- A large gear drives a helicopter's rotor through a one-way roller clutch. The clutch rollers cannot centre the gear, so one of these sits on each side of the clutch.
- Housing: the gear's aluminium hub, with a through bore of 31.96 mm, 29.6 mm deep. The clutch fills the middle 20 mm.
- Inside runs a hardened, ground steel sleeve of 25 mm.
- Load: 470 N across the axis at peak torque, shared by the two.
- Motion: under drive, gear and sleeve turn together. They slip only when the motor runs slower than the rotor, at up to 1,350 rpm, for a minute or so.
- Outdoors, dusty; greased at assembly only.
- 300 a year.

Slip is rare and short, so a plain bearing will do, and only 4.8 mm of length is left on each side of the clutch. A thin ball bearing would also fit, but it costs more and gains nothing for so little running.

I turn it from phosphor bronze, which runs on hardened steel with little grease. The pressure is low: 235 N on about 25 x 4.2 mm, less the chamfers, is some 2 MPa.

The outside is 32.02 mm, a press fit of 0.06 mm in the hub, so it needs no other fixing. The bore is turned to 25.1 mm. Pressing it in closes part of that 0.1 mm, and the rest is running play; a tighter bore could seize on the sleeve. Chamfers of 0.3 mm at all edges lead it into the hub and the sleeve into it.

CAD program (CadQuery, mm):

```python
"""Hub bush."""

import cadquery as cq

FREEWHEEL = (25, 32, 20)
outer = FREEWHEEL[1] + 0.02
inner = FREEWHEEL[0] + 0.1
edge = 0.3

result = (
    cq.Workplane("XY")
    .circle(outer / 2)
    .circle(inner / 2)
    .extrude(4.8)
    .edges("%CIRCLE")
    .chamfer(edge)
)
```
